In each trolley of an overhead crane, a cross-piece ties the two side plates together and carries a hoist on a vertical swivel pin.

Datum: the part's underside, on the pin's axis.
- Side plates: inner faces 95 mm to either side.
- Pin: runs in a flanged bush, 38 mm outside, to be pressed in from above. Flange 5 mm and pin head 14 mm lie on top.
- Track's underside: 75 mm above the datum.
- Other frame parts leave 120 mm fore and aft.
- Hanging load: 6.9 kN.
- The pin's head carries an 8 mm finger that points across the track. Two hardened 8 mm pins, held by this part 35 mm from the axis, must stop it 30° either way.
- 24 a year, for a shop with saw, mill and drill jigs.

This is a short beam, 190 mm long, loaded in the middle where its bore is. I take bright flat bar of S235, 80 x 50 mm, whose faces need no milling; only the ends are milled to length.

Beside the 38 mm bore 42 mm of width remain. The load gives 6.9 kN x 190 / 4 = 328 N m, and so 19 MPa. With bush flange and pin head on top, 6 mm stay free under the track.

Each end has a 10 mm dowel hole at mid-height and two M12 threads, 24 mm to either side. The dowel carries the 3.45 kN in shear at 44 MPa, and the bolts clamp.

Finger and stop are both 8 mm thick, so at 35 mm they touch 13.2° before their centres meet. The stop holes therefore lie 43.2° from the finger's middle position. They are reamed to 7.97 mm to grip the pins, and are 24 mm deep.

The part in CadQuery (millimetres):

```python
"""Yoke."""

from math import asin, cos, degrees, radians, sin
import cadquery as cq


def polar(radius, angle, centre=(0, 0)):
    return (centre[0] + radius * cos(radians(angle)), centre[1] + radius * sin(radians(angle)))


PITCH = {3: 0.5, 4: 0.7, 5: 0.8, 6: 1, 8: 1.25, 10: 1.5, 12: 1.75, 16: 2, 20: 2.5}  # ISO metric coarse
PLATE_X = 95
YOKE_W = 80
YOKE_H = 50
YOKE_BOLT_Y = 24
FRAME_THREAD = 26
FRAME_DOWEL_DEPTH = 18
STOP_DEPTH = 24
SWIVEL = 30
SWIVEL_BUSH = (38, 56, 5)  # outside, flange, flange's height
SWIVEL_STOP_R, SWIVEL_STOP_D = 35, 8
PIN_SEAT = 7.97  # the reamed hole that grips a hardened pin of 8
SWIVEL_STOPS = [polar(SWIVEL_STOP_R, s * (SWIVEL + degrees(asin(SWIVEL_STOP_D / SWIVEL_STOP_R)))) for s in (-1, 1)]


def tapped(wp, d, depth, pitch=None):
    """Blind threads, each with its core hole three pitches deeper."""
    pitch = pitch or PITCH[d]
    return wp.cboreHole(core_drill(d, pitch), d, depth, depth + 3 * pitch)


def core_drill(d, pitch):
    return round(d - pitch + 0.01, 1) if d != 12 or pitch != 1.75 else 10.2


def seat(wp, d, lead=0.5):
    """A bore with a lead-in chamfer."""
    return wp.hole(d).faces(">Z").edges("%CIRCLE").chamfer(lead)


body = cq.Workplane("XY").box(2 * PLATE_X, YOKE_W, YOKE_H, centered=(True, True, False))
body = seat(body.faces(">Z").workplane(origin=(0, 0, YOKE_H)), SWIVEL_BUSH[0])
body = (
    body.faces(">Z").workplane(origin=(0, 0, YOKE_H))
    .pushPoints(SWIVEL_STOPS)
    .hole(PIN_SEAT, STOP_DEPTH)
)
for end in ("<X", ">X"):
    face = body.faces(end).workplane(origin=(0, 0, YOKE_H / 2))
    body = tapped(face.pushPoints([(y, 0) for y in (-YOKE_BOLT_Y, YOKE_BOLT_Y)]), 12, FRAME_THREAD)
    body = body.faces(end).workplane(origin=(0, 0, YOKE_H / 2)).hole(10, FRAME_DOWEL_DEPTH)

result = body
```
